To release the lift of the desk converter, the user squeezes a paddle up towards the top board with the fingers of one hand. 20,000 a year.

The datum is the pivot, an M6 bolt 15 mm below the board and 60 mm in from its right edge. The bolt sits in a steel bracket 33 mm wide, whose ears reach 8 mm below the pivot. A 1.5 mm wire comes in level from the left, about 21 mm below the pivot. It ends in a cast barrel, 6 mm across and 8 mm long, which lies crosswise and must be hooked in by hand.

The paddle must draw at least 11 mm of wire against up to 85 N, friction included, for no more than 60 N at the fingers. The cable pulls it back. It needs a definite stop at both ends of its swing, and the board is the only thing there to stop against.

Wire travel and finger force fix the levers. With the barrel 22 mm from the pivot, a 30 degree swing draws 2 × 22 × sin 15° = 11.4 mm. The blade reaches out 55 mm, so 85 N in the wire needs 34 N at its tip and 49 N near its middle.

Two cheeks, 3.2 mm thick at the foot, straddle the bracket with 0.6 mm on each side. The ends of their top edges are the stops: the inner end lies about 0.1 mm under the board at rest, and the outer end, lower down a slope, meets it after 30 degrees. The cheeks run out along the 3 mm blade as ribs. The blade is 80 mm wide, for several fingers.

Two horns hold the barrel, with the wire in a 2.5 mm gap between them. A slit in the rear horn lets it in. Glass-filled nylon is stiff enough, and one moulding with two side cores for the cross holes makes it all.

The part in CadQuery (millimetres):

```python
"""Paddle. The pivot runs along y through the origin. The ends of the cheeks' top edges stop it against the board; the knee between them runs clear."""

from math import cos, radians, sin, tan
import cadquery as cq

DROP = 15  # of the pivot under the board
HOLE_6 = 6.4
DRAFT = 0.01  # of the nipple's seat
PADDLE_FORK = 33
PADDLE_SWING = 30
PADDLE_REACH, PADDLE_W, PADDLE_T, PADDLE_FLOOR = 55, 80, 3, -27.5
CHEEK_T, CHEEK_PLAY, CHEEK_DRAFT = 3.2, 0.6, 0.6
PULL_ARM = 22  # from the pivot to the cable's nipple, which swings evenly about the plumb line
NIPPLE_L = 8
WIRE_SLOT = 2.5
HORN_L, HORN_H, HORN_T = 15, 12, 3  # two horns on the paddle hold the nipple
CHEEK_Y = PADDLE_FORK / 2 + CHEEK_PLAY + CHEEK_T / 2
PULL_X, PULL_Z = -PULL_ARM * sin(radians(PADDLE_SWING / 2)), -PULL_ARM * cos(radians(PADDLE_SWING / 2))
SIDES = (-1, 1)


def rounded(corners):
    """A closed outline from corners (x, y, radius)."""
    outline = cq.Sketch().face(cq.Wire.makePolygon([cq.Vector(x, y, 0) for x, y, _ in corners], close=True))
    for x, y, radius in corners:
        if radius:
            outline = outline.reset().vertices(cq.selectors.NearestToPointSelector((x, y, 0))).fillet(radius)
    return outline.reset()


def nipple_seat(length):
    """A drafted core through cheeks and horns, from the front cheek's face to y = length."""
    front = -CHEEK_Y - CHEEK_T / 2
    core = cq.Solid.makeCone(
        HOLE_6 / 2 + front * DRAFT,
        HOLE_6 / 2 + length * DRAFT,
        length - front,
        pnt=cq.Vector(PULL_X, front, PULL_Z),
        dir=cq.Vector(0, 1, 0),
    )
    return cq.Workplane(obj=core)


top, swing, w = DROP - 0.1, radians(PADDLE_SWING), CHEEK_Y + CHEEK_T / 2
floor = cq.Workplane("XY", origin=(0, 0, PADDLE_FLOOR))

# two tapered cheeks
cheeks = (
    floor.pushPoints([(18, s * CHEEK_Y) for s in SIDES])
    .rect(64, CHEEK_T)
    .extrude(top - PADDLE_FLOOR, taper=CHEEK_DRAFT)
)
knee = top * tan(swing / 2)
profile = rounded([(-14, PADDLE_FLOOR, 0), (48, PADDLE_FLOOR, 0), (knee + 18, top - 18 * tan(swing), 3), (knee, top - 0.8, top), (-13, top, 1)])
cheeks = cheeks.intersect(cq.Workplane("XZ").placeSketch(profile).extrude(w, both=True))

# neck and finger blade
half = [(-14, -w, 0), (18, -w, 5), (22, -PADDLE_W / 2, 8), (PADDLE_REACH, -PADDLE_W / 2, 12)]
blade = (
    floor.placeSketch(rounded(half + [(x, -y, r) for x, y, r in reversed(half)]))
    .extrude(-PADDLE_T)
    .faces("<Z")
    .edges()
    .chamfer(1)
)

# the wire runs between the horns
horns = (
    floor.pushPoints([(PULL_X, s * (WIRE_SLOT + HORN_T) / 2) for s in SIDES])
    .rect(HORN_L, HORN_T)
    .extrude(HORN_H, taper=0.6)
)
# and enters through a slit in the rear one
slit = cq.Workplane("XY", origin=(PULL_X, 0, PULL_Z)).box(WIRE_SLOT, NIPPLE_L, HORN_H, centered=(True, False, False))

pivot = cq.Workplane("XZ").circle(HOLE_6 / 2).extrude(w, both=True)

result = blade.union(cheeks).union(horns).cut(slit).cut(pivot).cut(nipple_seat(w))
```
